A demolition robot has a pair of folding support legs at each end, hung on a carrier whose back plate is 8 mm thick. This part joins that plate to the chassis end plate, 12 mm thick, and 300 are needed a year. Measured from midway between the leg pivots, across and up, four M12 screws pass at (±45, 18) and (±26, 142), two 16 mm dowels sit at (±63, 90), and hoses need a passage 84 wide from 40 to 120 up. The legs bring a roll moment of up to 2.8 kN m about the fore-and-aft axis. They overhang the carrier's back by 15 mm and must swing clear of the chassis; folded, they come in to 98 from the middle. The leg cylinders' 25 mm pins end just short of the carrier's back at (±88, 122) and need something behind them. Rubble and wet are normal.

The part is a spacer that must carry a large moment, so I make it one solid plate: S355, 25 mm thick, laser-cut and welded to the carrier. That thickness leaves 10 mm between the legs' 15 mm overhang and the chassis.

The dowels take the roll moment, 2.8 / 0.126 = 22 kN each. With the 8 mm carrier plate they sit 33 deep, which gives 22,000 / (16 × 33) = 42 MPa on average. Their seats are reamed to 15.98 mm after welding, since heat would shift them. Cut at that size, they would leave the reamer nothing to take, so the laser cuts them at 14 mm, and they are drilled out and reamed once the plate is on the carrier. I ask the designer of the carrier's back plate for 14 mm holes there too, so that both plates are reamed in one pass. The screws only clamp, so they get 13 mm clearance holes.

The outline widens from about 70 each side at the foot to 88 near the top. There it covers the inner half of each cylinder pin and stops it sliding back, yet stays inside the folded legs. The hose window has 14 mm corners and leaves 13 mm of steel beside each dowel.

The part in CadQuery (millimetres):

```python
"""Carrier neck."""

import cadquery as cq

NECK_T = 25
CARRIER_SCREWS = [(-45, 18), (45, 18), (-26, 142), (26, 142)]
DOWELS = [(-63, 90), (63, 90)]
DOWEL_D = 16
DOWEL_PILOT = DOWEL_D - 2  # as laser-cut; drilled out and reamed to 15.98 once welded to the carrier


def hose_window():
    """The way through a leg carrier and the end plate behind it."""
    return (
        cq.Workplane("XY")
        .center(0, 80)
        .rect(84, 80)
        .extrude(-NECK_T)
        .edges("|Z")
        .fillet(14)
    )


def make_carrier_neck():
    return (
        cq.Workplane("XY")
        .polyline([(68, -4), (90, 130), (48, 163), (-48, 163), (-90, 130), (-68, -4)])
        .close()
        .extrude(-NECK_T)
        .edges("|Z and (not <Y)")
        .fillet(20)
        .edges("|Z and <Y")
        .fillet(14)
        .cut(hose_window())
        .pushPoints(CARRIER_SCREWS)
        .hole(13)
        .pushPoints(DOWELS)
        .hole(DOWEL_PILOT)
    )


result = make_carrier_neck()
```
